- Floor of a plate reader's optical head, which a screw lifts along two shafts.
- Datum: lift screw axis; (x right as seen from the front, y forward), mm.
- 16 mm shafts at (±130, 0). On top, round each, a 45 mm square bearing block with M4 threads on a 34 mm square.
- Lift nut below: 10.2 neck, four M3 on a 16 mm circle.
- Two pressed-in light tubes, 16.04 across: (-23, 260), (70, 260).
- Optics on top: 6 mm dowels at (40.5, 227) and (40.5, 293), placed to 0.05; M4 screws from above at x = 6.5 and 40.5, y = 215 and 305.
- Side walls on top, 8 thick, M4 from below: x = ±103.5, y = 40, 105, 175.
- Detector, M4 from below: x = 61 and 79, y = 182 and 275.
- Heater below, M3: x = ±92, y = 208 and 310.
- M6 x 0.75 sensor: (74, 306).
- About 3 kg stands round the light tubes.
- 200 a year.

All these neighbours bolt to one level, so a flat plate does the job: 10 mm aluminium, cut to outline, then drilled, tapped and reamed. The thickness gives the M4 threads 2.5 diameters and the light tubes a 10 mm press length.

The outline follows the load. It is 215 mm wide under the optics and side walls, and widens to 305 mm only in a 46 mm band at the shafts, where the bearing blocks stand. A window of 150 x 120 mm between the walls removes 0.48 kg that the lift would otherwise carry.

The shaft holes are 20 mm, 2 mm clear all round, because the bearings guide and the plate must not. Tube seats are reamed to 16 mm, dowel seats to 5.98 mm; both are masked so that the coat doesn't change the fits. The rest is anodised black, as it lies beside the light path. M4 screws from below pass 4.5 mm holes; those from above, and all M3 screws, find threads in the plate.

The model, in build123d:

```python
"""Head base.

The lift screw's axis stands at (0, 140) here and y runs to the back, so y = 140 - the brief's y.
x runs right, seen from the front, as in the brief; the underside is at z = 0.
"""

import math
from build123d import *

def grid(x, y, dx, dy):
    return sorted({(x + i * dx / 2, y + j * dy / 2) for i in (-1, 1) for j in (-1, 1)})


PIN_SEAT = 5.98
HEAD_LOW = 250
HEAD_TOP = 260
COLUMNS, LIFT = [(-130, 140), (130, 140)], (0, 140)
BLOCK_W = 45
CHEEK_X = COLUMNS[1][0] - BLOCK_W / 2
CHEEK_T = 8
CHEEK_BOLTS = [(s * (CHEEK_X - CHEEK_T / 2), y) for s in (-1, 1) for y in (-35, 35, 100)]
BLOCK_BOLTS = grid(0, 0, 34, 34)
BEAM_Y = -120
EMIT_X = -23
GLOW_X = 70
HEAD_FRONT = -178
STACK_BOLTS = grid(23.5, BEAM_Y, 34, 90)
STACK_PINS = grid(40.5, BEAM_Y, 0, 66)
PLATE_SENSOR = (74, -166)
GLOW_Y = -88.5
GLOW_BOLTS = grid(GLOW_X, GLOW_Y, 18, 93)
HEATER_BOLTS = grid(0, -119, 184, 102)
TUBE_D = 16
CLEAR = {3: 3.4, 4: 4.5, 5: 5.5, 6: 6.6, 8: 8.4}
WAYS = {"+z": (0, 0, 0), "-z": (180, 0, 0), "+x": (0, 90, 0), "-x": (0, -90, 0), "+y": (-90, 0, 0), "-y": (90, 0, 0)}


def at(x, y, z, way="+z", turn=0):
    """A place whose z axis points that way."""
    return Location((x, y, z), WAYS[way]) * Rot(0, 0, turn)


def on(z, points, way="+z"):
    return [at(x, y, z, way) for x, y in points]


def polar(x, y, r, angle):
    return x + r * math.cos(math.radians(angle)), y + r * math.sin(math.radians(angle))


def rods(places, d, length):
    """Cylinders that run in from each place, against its z axis."""
    return [place * Solid.make_cylinder(d / 2, length, Plane.XY.offset(-length)) for place in places]


def cut(*tools):
    for tool in tools:
        add(tool, mode=Mode.SUBTRACT)


def spread(places, z, points, way="+z"):
    """The same points on each of several places."""
    return [place * point for place in places for point in on(z, points, way)]


NUT_BOLTS = [polar(0, 0, 8, a) for a in range(0, 360, 90)]

t, wing = HEAD_TOP - HEAD_LOW, COLUMNS[1][0] + BLOCK_W / 2
side = [(CHEEK_X, HEAD_FRONT), (CHEEK_X, LIFT[1] - 23), (wing, LIFT[1] - 23), (wing, LIFT[1] + 23)]
with BuildPart() as base:
    with BuildSketch() as plan:
        Polygon(*side, *[(-x, y) for x, y in side[::-1]], align=None)
        fillet(plan.vertices(), 3)
        with Locations((0, 35)):
            RectangleRounded(150, 120, 15, mode=Mode.SUBTRACT)
    extrude(amount=t)
    cut(rods(on(t, COLUMNS), 20, t), rods(on(t, [LIFT]), 10.5, t), rods(on(t, [(EMIT_X, BEAM_Y), (GLOW_X, BEAM_Y)]), TUBE_D, t))
    cut(rods(on(t, STACK_PINS), PIN_SEAT, t), rods(on(t, [PLATE_SENSOR]), 6, t))
    cut(rods(on(t, CHEEK_BOLTS + GLOW_BOLTS) + spread(on(t, COLUMNS), 0, BLOCK_BOLTS), CLEAR[4], t), rods(on(t, STACK_BOLTS), 4, t))
    cut(rods(on(t, HEATER_BOLTS) + spread(on(t, [LIFT]), 0, NUT_BOLTS), 3, t))

result = base.part
```
